This part joins one sprung wheel arm and its spring unit to the upright end plate of a small robot. Measure heights from the floor, distances from the plate's face, and sideways from the part's middle. The arm turns on an 8 mm pin at height 118, 17 mm off the plate; its boss is 20 mm in diameter and 55.2 mm long over its bush flanges, centred. The spring unit's 17.6 mm wide eye hangs on another 8 mm pin at height 180, 39 mm off the plate, centred 19 mm to one side. From 12.5 mm below that pin, along its axis, the unit is 22 mm round; it slopes down and away from the plate, 40° from upright. The plate offers M5 threads at ±17 mm, heights 140 and 178, and 4 mm dowels on the middle line at heights 128 and 178. The wheel tilts the arm's pin with up to 43 N·m, and the spring unit loads its pin with up to 280 N. Floors are damp; 1,200 are needed a year.

Both pins need support at each end and a true position relative to the plate, so I make a channel: a back on the plate and two cheeks. It is laser cut from 3 mm S235 and folded with a 3 mm inside radius.

The cheeks stand 56 mm apart inside, which leaves the arm 0.8 mm of end play. Between cheek centres, 59 mm apart, the tilting moment gives 43 / 0.059 = 729 N. On an 8 × 3 mm bearing area that is 30 MPa.

Folding scatters hole positions, and a reamer only follows the hole it finds. So the pin holes are left out of the laser cutting, and are drilled and reamed in line through both cheeks afterwards, in one jig with the lower dowel hole. That hole places the bracket. The upper dowel only stops it turning, so it gets a 4 × 6 mm upright slot, which takes up error in the dowels' spacing. The cheeks are cut back between the pins, because the spring unit's round body reaches 2 mm past their inner faces, and keep 5 mm of metal outside each pin hole. Small lead-ins help the pins and dowels enter. Powder coating protects the steel. The pin holes, the dowel hole and the slot are plugged for it, as powder inside would keep the pins and dowels out; the bare pin holes are greased at assembly.

The model, in CadQuery:

```python
"""Corner bracket. A channel on the bulkhead, whose cheeks carry the arm's pin and the spring unit's."""

import cadquery as cq

PIVOT_Y, PIVOT_Z = 122, 118
PIN_D = 8
BRACKET_IN, BRACKET_OUT, BRACKET_T, BRACKET_Z = 88, 150, 3, (116, 189)
DOWEL, DOWEL_Z = (4, 10), (128, 178)
DOWEL_SLOT, LEAD_IN = 6, 0.4  # the lower dowel places a bracket; the upper one only clocks it, in a slot of this length
TOP_Y = 144
TOP_Z = 180
BULKHEAD_Y = 105
CLEAR = {3: 3.4, 4: 4.5, 5: 5.5}

BRACKET_HOLES = [(x, z) for x in (-17, 17) for z in (140, 178)]

BRACKET_HALF = (BRACKET_OUT - BRACKET_IN) / 2
BRACKET_PINS = [(PIVOT_Y, PIVOT_Z), (TOP_Y, TOP_Z)]

(low, high), root = BRACKET_Z, BULKHEAD_Y + 2 * BRACKET_T

# The channel: the web, its bends and the first 2 mm of the cheeks
depth = 2 * BRACKET_T + 2
channel = (
    cq.Workplane("XY", origin=(0, -depth, low))
    .box(2 * BRACKET_HALF, depth, high - low, centered=(True, False, False))
    .edges("|Z and >Y")
    .fillet(2 * BRACKET_T)
)
inside = (
    cq.Workplane("XY", origin=(0, -depth, low))
    .box(2 * (BRACKET_HALF - BRACKET_T), depth - BRACKET_T, high - low, centered=(True, False, False))
    .edges("|Z and >Y")
    .fillet(BRACKET_T)
)

# The cheek's corners: z, distance from the bend, and a radius where the corner is rounded
corners = [(low, 0), (low, 2), (PIVOT_Z - 9, 5, 4), (PIVOT_Z - 9, PIVOT_Y + 9 - root, 8), (TOP_Z - 12, TOP_Y - 6 - root, 4), (TOP_Z - 8, TOP_Y + 9 - root, 8), (high, TOP_Y + 9 - root, 8), (high, 0)]
cheek = (
    cq.Workplane("YZ", origin=(BRACKET_HALF - BRACKET_T, 0, 0))
    .polyline([(-2 * BRACKET_T - p[1], p[0]) for p in corners])
    .close()
    .extrude(BRACKET_T)
)
for z, y, *radius in corners:
    if radius:
        corner = (BRACKET_HALF - BRACKET_T / 2, -2 * BRACKET_T - y, z)
        cheek = cheek.edges("|X").edges(cq.selectors.NearestToPointSelector(corner)).fillet(radius[0])

bracket = channel.cut(inside).union(cheek).union(cheek.mirror("YZ"))

# Screw holes, dowel hole and dowel slot in the web
bracket = (
    bracket.copyWorkplane(cq.Workplane("XZ"))
    .pushPoints(BRACKET_HOLES)
    .circle(CLEAR[5] / 2)
    .cutBlind(BRACKET_T)
)
bracket = (
    bracket.copyWorkplane(cq.Workplane("XZ"))
    .pushPoints([(0, DOWEL_Z[0])])
    .circle(DOWEL[0] / 2)
    .cutBlind(BRACKET_T)
)
bracket = (
    bracket.copyWorkplane(cq.Workplane("XZ"))
    .pushPoints([(0, DOWEL_Z[1])])
    .slot2D(DOWEL_SLOT, DOWEL[0], 90)
    .cutBlind(BRACKET_T)
)
bracket = (
    bracket.faces(">Y")
    .edges(cq.selectors.BoxSelector((-DOWEL[0], -1, DOWEL_Z[0] - 5), (DOWEL[0], 1, DOWEL_Z[1] + 5)))
    .chamfer(LEAD_IN)
)

# Pin holes through both cheeks
pins = (
    cq.Workplane("YZ")
    .pushPoints([(BULKHEAD_Y - y, z) for y, z in BRACKET_PINS])
    .circle(PIN_D / 2)
    .extrude(BRACKET_HALF + 1, both=True)
)
bracket = (
    bracket.cut(pins)
    .faces("<X or >X")
    .edges("%CIRCLE")
    .filter(lambda e: e.IsClosed())
    .chamfer(LEAD_IN)
)

result = bracket
```
